This is the floor of a robot's end module. It hangs on posts under a deck and holds the lower bearing of a steering pivot. Measure x from the pivot's axis and y from the centre line.

- Bearing housing on top at x 0: pilot 45.8 mm across and 4 mm deep, four M5 threads on a 69 mm circle at 45°.
- Posts, 50 mm square: at x 68 and 270, y ±245, and at x 68, y ±90. Their M4 bolts stand in the corners, 21.5 mm from each post's middle along x and along y: three in each outer post, with none in the corner toward the centre line and away from the pivot; two in each inner one, in the corner toward the pivot and away from the centre line, and in the one diagonally across.
- Screws in the deck above must be reached with a key from below, at x 343, y ±182 and ±250.

The pivot pushes the housing sideways with up to 1.7 kN. The hall is dry. Keep it light; we need four a year.

A flat plate does all of this, so it is routed from 4 mm phenolic laminate: light, stiff enough, and cut in one clamping without tooling. Its thickness equals the pilot's depth, so the pilot ends flush below. In the 46 mm hole, 1.7 kN presses with 1700 / (46 × 4) = 9 MPa.

The plate measures 445 × 560 mm with 35 mm corners. It reaches 10 mm past the outer posts on either side and about 50 mm past the pivot's axis.

Two windows of 240 × 115 mm and two slots of 140 × 58 mm take out weight where nothing is bolted. Each slot runs under one corner of an outer post, the corner that has no bolt. Four 12 mm holes let a key through to the deck's screws. All corners are round, so a 10 mm cutter makes the whole outline.

The model, in CadQuery:

```python
"""End tray. X counts from the robot's middle, so the pivot's axis lies at x 950. The underside is at z = 0; the housing stands on the top."""

import cadquery as cq

CLEAR = {3: 3.4, 4: 4.5, 5: 5.5, 6: 6.6}  # clearance holes
END_TRAY_T = 4
BASE_W = 560
BASE_R = 35
POST_BOLT = 21.5  # from a post's middle to the bolts in its corners, which locate it
EDGE_POST_Y = 245
INNER_POST_Y = 90
END_L, END_X, END_POST_X = 445, 1122, (1018, 1220)
ARM_SLOT = (140, 58)  # the slots that save weight
KEY_WAY = 12  # holes for a key to reach the screws in the deck above
END_WINDOW, END_WINDOW_AT = (240, 115), (1180, 82)
END_ARM_X, ARM_Y = 1190, 200  # the arms on the deck, from which slots and key holes are placed
CLAMP_MID = 95.5
CASE_U = -103
CASE_MID = 16
FOOT_BOLT = 34
END_PIVOT_X = 950
HOUSING_PILOT = 46
HOUSING_CIRCLE = 69


def posts(edge_xs, inner_x):
    """Each post of one module end, and the corners that hold its bolts."""
    b = POST_BOLT
    edge = [((x, s * EDGE_POST_Y), [(-b, s * b), (b, s * b), (-b, -s * b)]) for x in edge_xs for s in (-1, 1)]
    return edge + [((inner_x, s * INNER_POST_Y), [(-b, s * b), (b, -s * b)]) for s in (-1, 1)]


END_POSTS = posts(END_POST_X, END_POST_X[0])


def post_bolts(group):
    return [(x + i, y + j) for (x, y), corners in group for i, j in corners]


def case_screws(arm_x):
    """Places of the screws in the deck above, which a key reaches through this plate."""
    return [(arm_x - CASE_U, side * (ARM_Y + CASE_MID + w)) for side in (-1, 1) for w in (-FOOT_BOLT, FOOT_BOLT)]


windows = (
    cq.Workplane("XY")
    .pushPoints([(END_WINDOW_AT[0], s * END_WINDOW_AT[1]) for s in (-1, 1)])
    .rect(*END_WINDOW)
    .extrude(END_TRAY_T)
    .edges("|Z")
    .fillet(0.4 * END_WINDOW[1])
)

tray = (
    cq.Workplane("XY")
    .moveTo(END_X, 0)
    .rect(END_L, BASE_W)
    .extrude(END_TRAY_T)
    .edges("|Z")
    .fillet(BASE_R)
    .cut(windows)
)

slots = (
    cq.Workplane("XY")
    .pushPoints([(END_ARM_X - CLAMP_MID, s * ARM_Y) for s in (-1, 1)])
    .slot2D(*ARM_SLOT)
    .extrude(END_TRAY_T)
)
pivot_holes = (
    cq.Workplane("XY", origin=(END_PIVOT_X, 0, 0))
    .circle(HOUSING_PILOT / 2)
    .polarArray(HOUSING_CIRCLE / 2, 45, 360, 4)
    .circle(CLEAR[5] / 2)
    .extrude(END_TRAY_T)
)
bolt_holes = cq.Workplane("XY").pushPoints(post_bolts(END_POSTS)).circle(CLEAR[4] / 2).extrude(END_TRAY_T)
key_holes = cq.Workplane("XY").pushPoints(case_screws(END_ARM_X)).circle(KEY_WAY / 2).extrude(END_TRAY_T)

result = tray.cut(slots).cut(pivot_holes).cut(bolt_holes).cut(key_holes)
```
